- Front wall of a robot's wrist: ties two side cheeks together, shields the motor and carries the arm that leads out the gripper's lines.
- Datum: the motor's upright axis, on top of the wrist's aluminium floor.
- The cheeks' inner faces are 122 mm apart; their front edges are 43 mm ahead of the axis up to 100 mm above the floor, then lean back, to 36 mm ahead at 125 mm.
- The floor's nose ends 74 mm ahead, 60 mm wide there, with 45° corners back to the cheeks. The wall follows it.
- Motor: 80 mm square.
- Cable arm: four M5 screws, 26 mm apart across and 22 up, centred 72 mm above the floor.
- A 35 x 28 mm aluminium block is welded to the front, from 14 to 42 mm up.
- Every gram here loads the lift drive fivefold. 120 a year.

The wall is one strip bent twice by 45°, so it follows the floor's nose without a corner seam. It is laser-cut from 5 mm aluminium, which keeps the wrist light and welds to the aluminium round it.

I choose 5052-H32. The bends have 12 mm outside and 7 mm inside, only 1.4 times the thickness; 6061-T6 would be liable to crack at that.

The front is 60 mm wide before rounding, and the slanting sides end at the cheeks' inner edges. Above 100 mm the cheeks lean back from them, by 7 mm at the wall's top, so the welds to the cheeks stop at 100 mm. The motor's corners keep at least 12 mm of air. At 125 mm high the wall reaches above the cable arm's upper screws, which sit at 83 mm.

Five millimetres give the M5 screws six turns of thread, enough for a light arm, so no nuts are needed behind. These threads are cut after welding, when the wall no longer moves.

The model, in CadQuery:

```python
"""Wrist wall."""

import math
import cadquery as cq


def corners(dx, dy, centre=(0, 0)):
    return [(centre[0] + s * dx / 2, centre[1] + t * dy / 2) for s in (-1, 1) for t in (-1, 1)]


WRIST_X = 152
WRIST_GAP = 122
WRIST_LOW = -50
WRIST_NOSE = 226
WRIST_FLOOR_T = 20
WRIST_WALL_T = 5
WRIST_WALL_TOP = 95
WRIST_FLAT = 60
ARM_SCREWS = corners(26, 22, (0, 42))


def wrist_nose(radius, inset=0):
    """The front of the wrist in plan, about the wrist axis: ends and arc points; inset moves them inward."""
    w, nose = WRIST_GAP / 2, WRIST_NOSE - WRIST_X
    end = inset / math.sqrt(2)
    half = [(nose - w + WRIST_FLAT / 2 - end, w - end)]
    x, y = nose - radius, WRIST_FLAT / 2 - radius * math.tan(math.pi / 8)
    for angle in (math.pi / 4, math.pi / 8, 0):
        half.append((x + (radius - inset) * math.cos(angle), y + (radius - inset) * math.sin(angle)))
    return [(x, -y) for x, y in half] + half[::-1]


outer = wrist_nose(12)
inner = wrist_nose(12, WRIST_WALL_T)[::-1]

plate = (
    cq.Workplane("XY")
    .moveTo(*outer[0])
    .lineTo(*outer[1])
    .threePointArc(outer[2], outer[3])
    .lineTo(*outer[4])
    .threePointArc(outer[5], outer[6])
    .lineTo(*outer[7])
    .lineTo(*inner[0])
    .lineTo(*inner[1])
    .threePointArc(inner[2], inner[3])
    .lineTo(*inner[4])
    .threePointArc(inner[5], inner[6])
    .lineTo(*inner[7])
    .close()
    .extrude(WRIST_WALL_TOP - WRIST_LOW - WRIST_FLOOR_T)
)

screws = (
    cq.Workplane("YZ", origin=(WRIST_NOSE - WRIST_X, 0, 0))
    .pushPoints([(y, z - WRIST_LOW - WRIST_FLOOR_T) for y, z in ARM_SCREWS])
    .circle(2.5)
    .extrude(-2 * WRIST_WALL_T)
)

result = plate.cut(screws)
```
